Each of the twelve slots in a motor's stator holds sides of two coils from different phases, with up to 380 V between them. We need a part that closes the slot after winding, so no wire can reach the rotor, and keeps the two coils apart.

Distances are from the motor axis, along the centre line of a tooth. Slots lie every 30° between teeth 10.5 mm wide. A 0.5 mm liner covers the iron; its inner face is at 39.0 mm near the mouth, on a 55.0 mm radius at the floor, and it is open 3 mm wide at the mouth. The coils begin at 39.7 mm and leave a 3 mm lane down the middle of the slot.

The core is 92 mm long. A circuit board lies 11.5 mm beyond one end. The part goes in endwise, is varnished in place and sees 120 °C. Yearly need: 120,000.

One section serves the whole length, so this is an extruded PET tee cut to 108 mm. At 120,000 a year, cutting a profile is far quicker than shaping single pieces.

The foot is 0.6 mm thick and fills the space between liner and coils with 0.1 mm to spare. It is about 8.5 mm wide, so it laps the liner by more than 2.5 mm on each side of the 3 mm opening. It is bent slightly in the middle to follow the two tooth tips.

The stem is 1 mm thick in the 3 mm lane, which leaves 1 mm each side for wires that bulge. It runs to 54.9 mm, just short of the liner on the slot's floor, so the phases are parted over the full depth.

The wedge stands 8 mm out of each end, to part the coils where they turn, and stays 3.5 mm clear of the board.

CAD program (build123d, mm):

```python
"""Slot wedge. Slid into the needle's lane after winding: its foot laps the liner and shuts the mouth, its stem parts the two phases.

The origin is on the motor axis at one end of the wedge, 8 mm outside the core. x runs along the middle of the slot, 15 degrees from the centre line of a tooth."""

import math
from build123d import *

STACK = 92
TEETH = 12
TOOTH_W = 10.5
SLOT_IN = 38.5
SLOT_OUT = 55.5
LINER = 0.5
LINER_R = 0.3
WEDGE_FOOT = 0.6
WEDGE_STEM = 1
WEDGE_OVER = 8
UP = (0, 0, 1)


def polar(r, angle):
    return r * math.cos(math.radians(angle)), r * math.sin(math.radians(angle))


def swung(p, angle):
    c, s = polar(1, angle)
    return p[0] * c - p[1] * s, p[0] * s + p[1] * c


def outline(points, radius=0, plane=Plane.XY):
    with BuildSketch(plane) as flat:
        with BuildLine():
            Polyline(*points, close=True)
        make_face()
        if radius:
            fillet(flat.vertices(), radius)
    return flat.sketch


def oblong(x0, x1, y0, y1, radius=0):
    return outline([(x0, y0), (x1, y0), (x1, y1), (x0, y1)], radius)


under, over, toe, half = SLOT_IN + LINER, SLOT_IN + LINER + WEDGE_FOOT, TOOTH_W / 2 + LINER + LINER_R, math.pi / TEETH
side = [swung((x, toe), -180 / TEETH) for x in (under, over)]
with BuildPart() as wedge:
    with BuildSketch():
        add(outline([(under / math.cos(half), 0), *side, (over / math.cos(half), 0), *[(x, -y) for x, y in side[::-1]]]))
        add(oblong(under / math.cos(half), SLOT_OUT - LINER - 0.1, -WEDGE_STEM / 2, WEDGE_STEM / 2))
    extrude(amount=STACK + 2 * WEDGE_OVER, dir=UP)

result = wedge.part
```
